- Job: tie a crane frame's side rail, end member and upright hinge tube together. One lies on top of each corner and one underneath.
- Datum: the hinge tube's axis. The tube is 88.9 mm in diameter and stands proud of the rails at both ends.
- Rail and end member are 88.9 wide and 165.1 high. They start 44.5 from the axis, at right angles to each other.
- A leg bracket turns about the axis, from in line with the rail to 60° outward. Its nearest face passes 58 from the axis.
- Under the frame, a carrier's deck ends 110 from the axis along the rail.
- Load: 29 kN m from the leg, worst at 60°, when 87 % goes into the end member.
- Left and right corners are mirrored. 160 a year.

Top and bottom plates work as a couple, 175 mm apart: 29 / 0.175 = 166 kN, of which 144 kN heads for the end member. The plate is therefore longest that way, 200 mm, and spreads across the inner corner. Just behind the tube it is 142 mm wide, so in 9.53 mm S355 the pull makes 144,000 / (142 × 9.53) = 106 MPa.

Along the rail it reaches only 102 mm, which keeps the lower plate 8 mm clear of the carrier's deck. Round the tube its edge has a radius of 54, 4 mm inside the turning bracket. That leaves a 9.4 mm land for a weld all round the tube.

The plate is flat and laser cut, with no top or bottom face, so turning it over serves the mirrored corners.

The model, in CadQuery:

```python
"""Corner plate. Ties rail, end member and swing tube together, on top and underneath."""

import math
import cadquery as cq

T10 = 9.53
SLOT_PLAY = 0.3  # a welded tab or boss in its cut-out
RAIL_W = 88.9


def belt(*circles):
    """The outline of a band laid anticlockwise round circles (x, y, radius)."""
    ways = []
    for (x0, y0, r0), (x1, y1, r1) in zip(circles, circles[1:] + circles[:1]):
        ways.append(math.atan2(y1 - y0, x1 - x0) - math.acos((r0 - r1) / math.hypot(x1 - x0, y1 - y0)))
    outline = cq.Workplane("XY")
    for k, (x, y, r) in enumerate(circles):
        sweep = (ways[k] - ways[k - 1]) % math.tau
        start, middle, end = [
            (x + r * math.cos(a), y + r * math.sin(a))
            for a in (ways[k - 1] + sweep * f for f in (0, 0.5, 1))
        ]
        outline = outline.lineTo(*start) if k else outline.moveTo(*start)
        outline = outline.threePointArc(middle, end)
    return outline.close()


plate = (
    belt((0, 0, 54), (34, 100, 10), (12, 190, 10), (-12, 190, 10), (-92, 30, 10), (-92, -30, 10))
    .moveTo(0, 0)
    .circle((RAIL_W + SLOT_PLAY) / 2)
    .extrude(T10)
)

result = plate
```
